- Right half of a toy's gearbox, closed by a left half on the middle plane. The gears must be visible.
- Left half: 2 × 8 screws through its 2 mm lugs at 45.2 forward, 16.8 down and at 15.6 back, 7.5 up; 2.45 locating holes at 27.2 forward, 16.8 down and at 15.6 back, 6.5 down.
- Datum: crankshaft axis on the middle plane; forward, up, outward.
- Bush: 6 mm, flange inside face 14.7 out; 25 N.
- Fixed axles, 2 mm, ending 12 out: 12.5 and 25 forward. Gears on them end 9.2 and 9.95 out; the second thrusts outward.
- Crankshaft wheel: 20.7 across, outer face 5.4 out, must stay there.
- Motor on the same height: 20.1 high, 15.1 wide, flats upright, 25 long, shaft-end face 37.2 forward with a 6.1 boss. It must not slide forward.
- Deck underside 16.5 up: 2 × 8 screw from below at 11.2 forward, 18 out; 2.55 locating hole at 22.2 forward, 18 out.
- Cranks turn beyond 24 out.
- Built with a screwdriver; 30,000 a year.

Visible gears call for a clear case, so I mould it in transparent ABS in a polished tool, with 1.1 mm walls.

All three shafts share one height and lie across the split, so every gear drops in from the side. The axles sit in blind holes and need no clips. Bosses beside the gears set their end play. The one for the thrusting gear ends 10 mm out, only 0.05 mm from it, so that its mesh stays at full depth. Two ribs at 5.6 mm stop the crankshaft's wheel outward; inward, its hub stops against the end of the left half's bush.

The bush runs in a 6.2 mm bore, 4 mm long, which needs bosses inside and outside the thin wall.

A bulkhead takes the motor's face and boss, and short ribs bear on its flat. A finger reaches 3 mm down before its front end with 0.3 mm of play, and a gusset ties the finger to the side wall.

An ear under the deck has the screw hole and a peg. Both lie across the mould's opening, so they need a slide.

CAD program (build123d, mm):

```python
"""Right gearbox shell. x runs to the rear and y up, with the crankshaft's axis at x = 69.2, y = 17.5 and the middle plane at z = 0.
It is built toward +z and mirrored at the end, so that outward is -z in the result.
The crown gear, on the axle 25 forward, runs against its boss, where the tooth force pushes it, and meshes at full depth there."""

from math import radians, tan
from build123d import *

DRAFT = 1
RIB_DRAFT = 0.6
ROOT_R = 0.5  # where a wall meets a floor
PLAY = 0.2  # round the bush, and beside the middle gear and the crankshaft's wheel
END_PLAY = 0.3  # before the motor's front end
LEAD_IN = 0.3
SLIP = 0.05  # round the axles, and between the crown gear and its boss
SEAT_PLAY = 0.1  # round the motor and its boss
SCREW_L = 8
PILOT_D, CLEAR_D = 1.6, 2.3
LUG_T = 2  # what a screw clamps
PILOT_L = SCREW_L - LUG_T + 1
DECK_Z = 34
DECK_T = 2.5
MOUNT_X = 18
CASE_SCREW_Y, CASE_PEG_Y = 58, 47
PEG_D = 2.4
AXIS_Z, MOTOR_Y = 17.5, 32
MOTOR_D, MOTOR_FLATS, CAN_L, END_CAP_L = 20.1, 15.1, 20, 5  # the end cap is flush with the can
MOTOR_BOSS_D = 6.1
MODULE = 0.5
PINION_TEETH = 10
WHEEL_TEETH = 40
CENTRES = MODULE * (PINION_TEETH + WHEEL_TEETH) / 2
CROWN_Y = 44.2
MIDDLE_Y = CROWN_Y + CENTRES
CRANK_Y = MIDDLE_Y + CENTRES
CROWN_ROOT = 4.25
CROWN_DISC = 1.3
PINION_L = 4.4
MIDDLE_X = -9.2
OUTPUT_X = -5.4
AXLE_D = 2
AXLE_L = 24
AXLE_SEAT = 2.5
CASE_X, CASE_FRONT, CASE_REAR, CASE_BOTTOM, CASE_WALL, CASE_CORNER_R = 13, 10.5, 82, 3.5, 1.1, 3
CASE_RIB_T, CASE_RIB_H = 1.2, 1.4
BULKHEAD_T, MOTOR_RIB_Z, MOTOR_RIB_L = 1.2, 4.5, 3
KEEPER_W, KEEPER_T, KEEPER_REACH, KEEPER_GAP = 2.6, 2.4, 3, 0.6  # a finger on each shell reaches over the motor and keeps it in by its end cap
KEEPER_GUSSET = (7, 2)  # its length at the side wall and at the rim
AXLE_BOSS_D, AXLE_BOSS_H = 5.2, 0.6
INNER_BOSS_D = 4.6
BEARING_D, BEARING_X = 9, (10.5, 14.5)
EAR_X, EAR_REAR = 21.4, 62
EAR_RIB_Y, EAR_RIB_L, EAR_RIB_H = 55, 8, 2.4
SIDE_RIB_Z, SIDE_RIB_H = 26.2, 0.6
THRUST_RIB = (3.4, 7)  # from the crankshaft's axis, above and below it
LUG_OUT, LUG_D = 2.8, 5.2
CASE_SCREWS = [(24, CASE_BOTTOM - LUG_OUT), (CASE_REAR + LUG_OUT, 25)]
CASE_PEGS = [(42, CASE_BOTTOM - LUG_OUT), (CASE_REAR + LUG_OUT, 11)]
BUSH_D = 6
SIDES = (-1, 1)  # below and above the motor's axis
UP = (Align.CENTER, Align.CENTER, Align.MIN)


def boss(diameter, start, end, draft=DRAFT):
    """A round boss or core pin on the Z axis, of that diameter at start, that tapers toward end."""
    tip = diameter / 2 - abs(end - start) * tan(radians(draft))
    return Solid.make_cone(diameter / 2, tip, abs(end - start), Plane((0, 0, start), z_dir=(0, 0, end - start)))


def bore(diameter, mouth, end, lead_in=LEAD_IN, draft=0):
    """A hole on the Z axis with a chamfered mouth."""
    place = Plane((0, 0, mouth), z_dir=(0, 0, end - mouth))
    hole = boss(diameter, mouth, end, draft) if draft else Solid.make_cylinder(diameter / 2, abs(end - mouth), place)
    return hole + Solid.make_cone(diameter / 2 + lead_in, diameter / 2 - lead_in, 2 * lead_in, place)


def pilot(mouth, end):
    """The hole in which a screw cuts its thread."""
    return bore(PILOT_D + SLIP, mouth, end, PLAY, RIB_DRAFT)


def motor_outline(less=0):
    with BuildSketch(mode=Mode.PRIVATE) as outline:
        Circle((MOTOR_D - less) / 2)
        Rectangle(MOTOR_D, MOTOR_FLATS - less, mode=Mode.INTERSECT)
    return outline.sketch


def gearbox_shell(crown_end, middle_end):
    """Half of the gearbox, open on z = 0, with x along the deck and y up; the inner bosses reach in to those heights, beside the gears' hubs."""
    floor = CASE_X - CASE_WALL
    length, middle = CASE_REAR - CASE_FRONT, (CASE_FRONT + CASE_REAR) / 2
    height = DECK_Z - CASE_BOTTOM
    with BuildPart(mode=Mode.PRIVATE) as shell:
        with BuildSketch():
            with Locations((middle, DECK_Z)):
                RectangleRounded(length, 2 * height, CASE_CORNER_R)
        extrude(amount=CASE_X, taper=DRAFT)
        fillet(shell.edges().group_by(Axis.Z)[-1], CASE_WALL + ROOT_R)
        with BuildSketch(Plane.XY.offset(CASE_X)):  # outer rib
            with Locations((CROWN_Y, DECK_Z)):
                Rectangle(CASE_RIB_T, 2 * (height - CASE_CORNER_R))
        extrude(amount=CASE_RIB_H, taper=DRAFT)
        with BuildSketch(Plane.XY.offset(CASE_X)):  # rib along the motor
            with Locations((MOTOR_Y, SIDE_RIB_Z)):
                Rectangle(CAN_L - CASE_WALL, CASE_RIB_T, align=(Align.MAX, Align.CENTER))
        extrude(amount=SIDE_RIB_H, taper=DRAFT)
        with BuildSketch(Plane.XY.offset(CASE_X - CASE_WALL)):  # rib under the ear
            with Locations((EAR_RIB_Y, DECK_Z)):
                Rectangle(CASE_RIB_T, 2 * EAR_RIB_L)
        extrude(amount=CASE_WALL + EAR_RIB_H, taper=DRAFT)
        with BuildSketch(Plane.XY.offset(CASE_X)):  # ear under the deck
            with Locations(((CROWN_Y + EAR_REAR) / 2, DECK_Z)):
                Rectangle(EAR_REAR - CROWN_Y, 2 * LUG_T)
        extrude(amount=EAR_X - CASE_X, taper=RIB_DRAFT)
        split(bisect_by=Plane.XZ.offset(-DECK_Z), keep=Keep.TOP)
        with Locations(Location((CASE_SCREW_Y, DECK_Z, MOUNT_X), (90, 0, 0))):
            Cylinder(CLEAR_D / 2, LUG_T, align=UP, mode=Mode.SUBTRACT)
        with Locations(Location((CASE_PEG_Y, DECK_Z, MOUNT_X), (-90, 0, 0))):
            add(boss(PEG_D, 0, DECK_T + 1))
        with BuildSketch():
            with Locations((middle, DECK_Z - height / 2)):
                RectangleRounded(length - 2 * CASE_WALL, height - 2 * CASE_WALL, CASE_CORNER_R - CASE_WALL)
        extrude(amount=floor, taper=DRAFT, mode=Mode.SUBTRACT)
        fillet(shell.edges().filter_by_position(Axis.Z, floor - 0.01, floor + 0.01), ROOT_R)
        with BuildSketch(Plane.XY.offset(floor)):  # bulkhead between motor and gears
            with Locations((MOTOR_Y + BULKHEAD_T / 2, DECK_Z - height / 2)):
                Rectangle(BULKHEAD_T, height - CASE_WALL)
        extrude(amount=-floor, taper=RIB_DRAFT)
        with BuildSketch(Plane.XY.offset(floor)):  # ribs on the motor's flats
            with Locations(*[(MOTOR_Y - CAN_L / 2, AXIS_Z + side * MOTOR_RIB_Z) for side in SIDES]):
                Rectangle(MOTOR_RIB_L, CASE_RIB_T)
        extrude(amount=MOTOR_FLATS / 2 - floor, taper=DRAFT)
        with BuildSketch(Plane((CASE_FRONT - 1, AXIS_Z, 0), x_dir=(0, 1, 0), z_dir=(1, 0, 0))):
            add(motor_outline(-SEAT_PLAY))
        extrude(amount=MOTOR_Y - CAN_L - CASE_FRONT + 1, mode=Mode.SUBTRACT)
        with BuildSketch() as keeper:  # finger before the motor's end cap
            root, face, crest = CASE_FRONT + CASE_WALL / 2, MOTOR_Y - CAN_L - END_CAP_L - END_PLAY, AXIS_Z + MOTOR_D / 2
            front, tip, under = face - KEEPER_W, crest - KEEPER_REACH, crest + KEEPER_GAP
            Polygon((root, under), (root, DECK_Z - CASE_WALL / 2), (front, under + KEEPER_W), (front, tip), (face, tip), (face, under), align=None)
            fillet(keeper.vertices().filter_by_position(Axis.X, front, face), ROOT_R)
        extrude(amount=KEEPER_T, taper=DRAFT)
        for z, long, thick in zip((floor, 0), KEEPER_GUSSET, (CASE_RIB_T, CASE_RIB_T - 2 * floor * tan(radians(RIB_DRAFT)))):
            with BuildSketch(Plane.XY.offset(z)):  # gusset that ties the finger back to the side wall
                with Locations((root, under + CASE_RIB_T / 2)):
                    Rectangle(long, thick, align=(Align.MIN, Align.CENTER))
        loft()
        with Locations((MOTOR_Y, AXIS_Z)):
            Cylinder((MOTOR_BOSS_D + SEAT_PLAY) / 2, 4 * BULKHEAD_T, rotation=(0, 90, 0), mode=Mode.SUBTRACT)
        for y, end in ((CROWN_Y, crown_end), (MIDDLE_Y, middle_end)):
            with Locations((y, AXIS_Z)):
                add([boss(INNER_BOSS_D, floor, end), boss(AXLE_BOSS_D, CASE_X, CASE_X + AXLE_BOSS_H)])
                mouth = AXLE_D + SLIP + 2 * max(AXLE_L / 2 - AXLE_SEAT - end + PLAY, 0) * tan(radians(RIB_DRAFT))
                add([bore(mouth, end, AXLE_L / 2, PLAY, RIB_DRAFT), bore(AXLE_D + SLIP, end, AXLE_L / 2 + PLAY, PLAY)], mode=Mode.SUBTRACT)
        with Locations((CRANK_Y, AXIS_Z)):
            add([boss(BEARING_D, floor, BEARING_X[0]), boss(BEARING_D, CASE_X, BEARING_X[1])])
            add(bore(BUSH_D + PLAY, BEARING_X[1], BEARING_X[0]), mode=Mode.SUBTRACT)
    return shell.part


def case_lugs(places, thick):
    """Lugs on the rim of a shell, outside its wall."""
    with BuildPart(mode=Mode.PRIVATE) as lugs:
        for y, z in places:
            with BuildSketch():
                with Locations(Location((y, z), 90 if z < CASE_BOTTOM else 180)):
                    Circle(LUG_D / 2)
                    Rectangle(LUG_OUT + CASE_WALL / 2, LUG_D, align=(Align.MIN, Align.CENTER))
            extrude(amount=thick, taper=DRAFT)
    return lugs.part


floor = CASE_X - CASE_WALL
with BuildPart() as shell:
    add(gearbox_shell(CROWN_ROOT + CROWN_DISC + PINION_L + SLIP, PLAY - MIDDLE_X))
    with BuildSketch(Plane.XY.offset(floor)):  # thrust ribs for the output gear
        with Locations((CRANK_Y, AXIS_Z)), GridLocations(0, sum(THRUST_RIB), 1, 2):
            Rectangle(CASE_RIB_T, THRUST_RIB[1] - THRUST_RIB[0])
    extrude(amount=PLAY - OUTPUT_X - floor, taper=RIB_DRAFT)
    add(case_lugs(CASE_SCREWS, PILOT_L))
    add(case_lugs(CASE_PEGS, LUG_T))
    with Locations(*CASE_SCREWS):
        add(pilot(0, PILOT_L), mode=Mode.SUBTRACT)
    with Locations(*CASE_PEGS):
        add(boss(PEG_D, 0, -LUG_T))
    mirror(about=Plane.XY, mode=Mode.REPLACE)

result = shell.part
```
